Job: cool two motor controllers on the side of a drone's electronics box, in the air that flows past.

Datum: the box's wall, midway between the controllers; mm along the wall and outboard.
- Controllers: 16 wide, centred at ±8.5, from 12 to 38 outboard. Soft pads on top end level with the ledge that carries the cooler. Pressing them to thickness takes about 120 N in all.
- Two holes for 2.2 mm tapping screws (head 4.2 across, 1.8 high) in the ledge, at ±22, 25.7 outboard.
- The controllers' plugs rise 3.5 above the ledge, within ±16.3 and out to 7. A foam collar on the wall reaches ±18.5 and 3 out.
- Air flows along the wall.
- It comes off in the field with a screwdriver. Rain, -10 to +40 °C; 140 a year, two per aircraft.

Aluminium 6061 spreads the heat of both controllers and needs no coating outdoors. At 140 a year I mill it from flat bar; a die for so small a piece wouldn't pay.

The plate is 52 x 39 mm with a 2 mm base. Six fins, 2 mm thick and 2.5 mm high, run along the wall with the air. The 3 mm gaps between them let an ordinary cutter through.

The plugs stand in the way at the inner edge, so a notch 39 mm wide and 11 mm deep clears them and their foam collar. It ends just before the controllers begin, and their pads stay fully covered.

The screws lie within 1 mm of the line through the pads' middle, so tightening them squeezes the pads evenly and doesn't tip the plate. That line falls between two fins. Wells of 4.8 mm cut slightly into both, and the heads sit below the fin tops.

CAD program (CadQuery, mm):

```python
"""Heat sink. Origin under the middle of its inner edge, which stands 0.2 off the box's wall; y outboard. The fins run with the air."""

import cadquery as cq

CLEAR = {2.2: 2.6, 3: 3.4, 4: 4.5}        # clearance holes
SINK_SIZE = (52, 39)
SINK_CORNER = 8
SINK_BASE = 2
SINK_H = 4.5
SINK_FINS, FIN_PITCH, SINK_FIN_T = 6, 5, 2
SINK_SCREW, SINK_WELL_D = (22, 25.5), 4.8                         # the screws lie on the line of the gap pads' push, sunk between two fins
SINK_NOTCH = (19.5, 11, 5.5)   # round the controllers' plugs: half length, depth, radius


def sink_blank():
    (long, wide), c = SINK_SIZE, SINK_CORNER
    return (
        cq.Workplane("XY")
        .polyline([(-long / 2, 0), (long / 2, 0), (long / 2, wide - c), (long / 2 - c, wide), (c - long / 2, wide), (-long / 2, wide - c)])
        .close()
        .extrude(SINK_H)
        .edges("|Z and (not <Y)").fillet(2)
        .edges("|Z and <Y").fillet(1)
    )


SINK_FIN_YS = [SINK_SIZE[1] - SINK_FIN_T / 2 - k * FIN_PITCH for k in range(SINK_FINS)]

screws = [(way * SINK_SCREW[0], SINK_SCREW[1]) for way in (1, -1)]

notch = (
    cq.Workplane("XY")
    .rect(2 * SINK_NOTCH[0], 2 * SINK_NOTCH[1])
    .extrude(SINK_H)
    .edges("|Z").fillet(SINK_NOTCH[2])
)

fins = (
    cq.Workplane("XY", origin=(0, 0, SINK_BASE))
    .pushPoints([(0, y) for y in SINK_FIN_YS])
    .rect(2 * SINK_SIZE[0], SINK_FIN_T)
    .extrude(SINK_H)
)
grooves = (
    cq.Workplane("XY", origin=(0, 0, SINK_BASE))
    .rect(2 * SINK_SIZE[0], 3 * SINK_SIZE[1])
    .extrude(SINK_H)
    .cut(fins)
)

sink = (
    sink_blank()
    .cut(notch)
    .cut(grooves)
    .copyWorkplane(cq.Workplane("XY", origin=(0, 0, SINK_H)))
    .pushPoints(screws)
    .cboreHole(CLEAR[2.2], SINK_WELL_D, SINK_H - SINK_BASE)
)

result = sink
```
